Please design the plate that holds a prosthetic foot's nylon keel up against its steel ankle fitting.

The datum is the midpoint between two M8 bolts (ISO 10642, 90° heads), at x = ±9.2 mm. They come up from below, through your plate and the keel, into the fitting. Round each bolt a steel sleeve, 12 mm outside and 8.4 mm inside, ends level with the keel's underside and takes the preload.

That underside is flat and 38 mm wide. Two openings, about 14 x 13 mm, surround the sleeves. A step in the keel stands 11.8 mm behind the bolt line. A foam cushion lies against your lower face, so nothing may stand proud there.

When the wearer pushes off, the keel pulls down on the plate with 4.3 kN, once a step. The foot gets wet. We need 3,000 a year.

The plate must spread 4.3 kN over glass-filled nylon and hide two bolt heads. I make it 38 x 23 mm, the keel's full width, which leaves 0.3 mm to the step behind. Less the sleeve openings and the rounded edge, some 340 mm² bears on the nylon, at about 13 MPa.

The edge of the bearing face has a 1.5 mm radius, so that it does not cut into the keel as the foot flexes.

Thickness follows from the bolt heads. Each countersink opens from 8.4 to 17.92 mm and is 4.76 mm deep. At 5.5 mm the heads lie flush, with 0.74 mm of straight hole beneath them. The two countersinks stay 0.48 mm apart.

Aluminium 7075-T6 is stiff and light enough here. The plate is milled from flat bar, tumbled and anodised against water.

The model, in FreeCAD:

```python
"""Clamp plate. z = 0 is the face that bears on the keel."""

import FreeCAD as App
import Part
from FreeCAD import Vector

SIDES = (1, -1)
KEEL_W = 38
FOOT_BOLT_X = 9.2
FOOT_BOLT_HOLE = 8.4
CLAMP_PLATE, CLAMP_PLATE_T, CLAMP_PLATE_EDGE, CLAMP_PLATE_SINK = (KEEL_W, 23, 3), 5.5, 1.5, 17.92  # spreads the ankle's moment over the keel

length, width, corner = CLAMP_PLATE
plate = Part.makeBox(length, width, CLAMP_PLATE_T, Vector(-length / 2, -width / 2, 0))
plate = plate.makeFillet(corner, [e for e in plate.Edges if abs(e.CenterOfMass.z - CLAMP_PLATE_T / 2) < 1e-6])
plate = plate.makeFillet(CLAMP_PLATE_EDGE, [e for e in plate.Edges if abs(e.CenterOfMass.z) < 1e-6])

sink = CLAMP_PLATE_SINK / 2  # radius, and depth to the tip of the 90 degree cone
for side in SIDES:
    x = side * FOOT_BOLT_X
    plate = plate.cut(Part.makeCylinder(FOOT_BOLT_HOLE / 2, CLAMP_PLATE_T + 2, Vector(x, 0, -1)))
    plate = plate.cut(Part.makeCone(0, sink, sink, Vector(x, 0, CLAMP_PLATE_T - sink)))  # for ISO 10642 M8

result = plate.removeSplitter()
Part.show(result)
```
